A mock tank needs a gun that looks right from a distance and costs little when hit. Positions run along the barrel's axis from the turret's face, forward positive.

- It is held between two pairs of posts, inner faces 160 mm apart, by M10 cross rods at -49 and -1,637 mm.
- Each rod runs in a 16 mm spacer tube that passes through the barrel from post to post.
- A thicker ring of 0.9 kg, from 760 to 980 mm, mimics the fume extractor; a 0.6 kg cap closes the muzzle.
- At least 1.8 m must show ahead of the turret, 140 mm thick or more.
- Shocks of 2.5 g; sun and rain.
- It travels in a container 5.87 m long.
- 30 a year.

Drain pipe already has the look, and matching couplers and caps are sold for it. I take 160 mm PVC pipe with a 3 mm wall, which just fills the space between the posts. It is sawn to length and cross drilled, nothing more.

The barrel runs from -1,720 to 2,050 mm, 3,770 in all. That shows 2.05 m ahead of the turret, leaves 83 mm of pipe behind the rear rod, and fits the container in one piece.

The overhang ahead of the front rod is the load case. Pipe, coupler and cap at 2.5 g bend it with about 163 Nm. The section modulus is 57,000 mm³, so the stress is 3 MPa, small for PVC.

Two 16 mm holes go straight across for the spacer tubes. They lie at the sides, on the neutral axis for vertical shocks, so they hardly weaken the pipe.

The part in build123d (millimetres):

```python
"""Gun barrel."""

import math
from build123d import *

def sin(degrees):
    return math.sin(math.radians(degrees))


def cos(degrees):
    return math.cos(math.radians(degrees))


def tan(degrees):
    return math.tan(math.radians(degrees))


AXLE = 60
AXLE_U = 8100
PANEL = 2
TUBE = 30
RIB = 25
CRUSH_D = 16
HULL_TOP = 2075
BOWS = (5960, *[AXLE_U + (AXLE + TUBE) / 2 + 1410 * k for k in range(3)])
TURRET_TOP = 2975
TURRET_FRONT = (6200, 6800)
GUN_D, GUN_WALL, GUN_Z, GUN_RISE, GUN_RUN = 160, 3, 2540, 3, (-1720, 2050)
GUN_U = TURRET_FRONT[0] + (TURRET_FRONT[1] - TURRET_FRONT[0]) * (GUN_Z - HULL_TOP) / (TURRET_TOP - HULL_TOP)


def outline(corners, plane=Plane.XY):
    """A face through corners (x, y) or (x, y, radius)."""
    runs, edges = [], []
    for before, corner, after in zip([corners[-1], *corners], corners, [*corners[1:], corners[0]]):
        here, radius = Vector(*corner[:2]), corner[2] if len(corner) > 2 else 0
        a, b = ((Vector(*other[:2]) - here).normalized() for other in (before, after))
        half = a.get_angle(b) / 2
        runs.append((here + a * (radius / tan(half)), here + b * (radius / tan(half))))
        if radius:
            edges.append(Edge.make_three_point_arc(runs[-1][0], here + (a + b).normalized() * (radius / sin(half) - radius), runs[-1][1]))
    edges += [Edge.make_line(a[1], b[0]) for a, b in zip(runs, runs[1:] + runs[:1]) if (a[1] - b[0]).length > 1e-6]
    return plane * Face(Wire.combine(edges)[0])


def stepped(start, outside, inside=(), edge=0.5):
    """The half section of a turned piece along z: steps (diameter, z where it ends), outer edges chamfered."""
    def wall(steps):
        starts = [start, *(end for _, end in steps)]
        return [Vector(d / 2, z) for (d, end), begin in zip(steps, starts) for z in (begin, end)]

    points, corners = wall(outside) + wall(inside or [(0, outside[-1][1])])[::-1], []
    for before, here, after in zip([points[-1], *points], points, [*points[1:], points[0]]):
        a, b = before - here, after - here
        broken = edge and here.X > 0 and b.cross(a).Z > 0 and min(a.length, b.length) > 4 * edge
        corners += [here + a.normalized() * edge, here + b.normalized() * edge] if broken else [here]
    return outline([(c.X, c.Y) for c in corners], Plane.XZ)


def holes(spots, d, plane=Plane.XY, depth=None):
    """Holes square to the plane, through all or to a depth on each side of it."""
    with Locations(plane), Locations(*spots):
        Hole(d / 2, depth)


TURRET_H = TURRET_TOP - HULL_TOP
TURRET_SLOPE = math.degrees(math.atan2(TURRET_H, TURRET_FRONT[1] - TURRET_FRONT[0]))
BOW_INSET = PANEL + RIB + TUBE / 2
GUN_RODS = [-BOW_INSET / sin(TURRET_SLOPE + GUN_RISE), (GUN_U - BOWS[1]) / cos(GUN_RISE)]  # along the barrel

with BuildPart() as barrel:
    revolve(stepped(GUN_RUN[0], [(GUN_D, GUN_RUN[1])], [(GUN_D - 2 * GUN_WALL, GUN_RUN[1])], 0))
    holes([(0, run) for run in GUN_RODS], CRUSH_D, Plane.YZ)

result = barrel.part
```
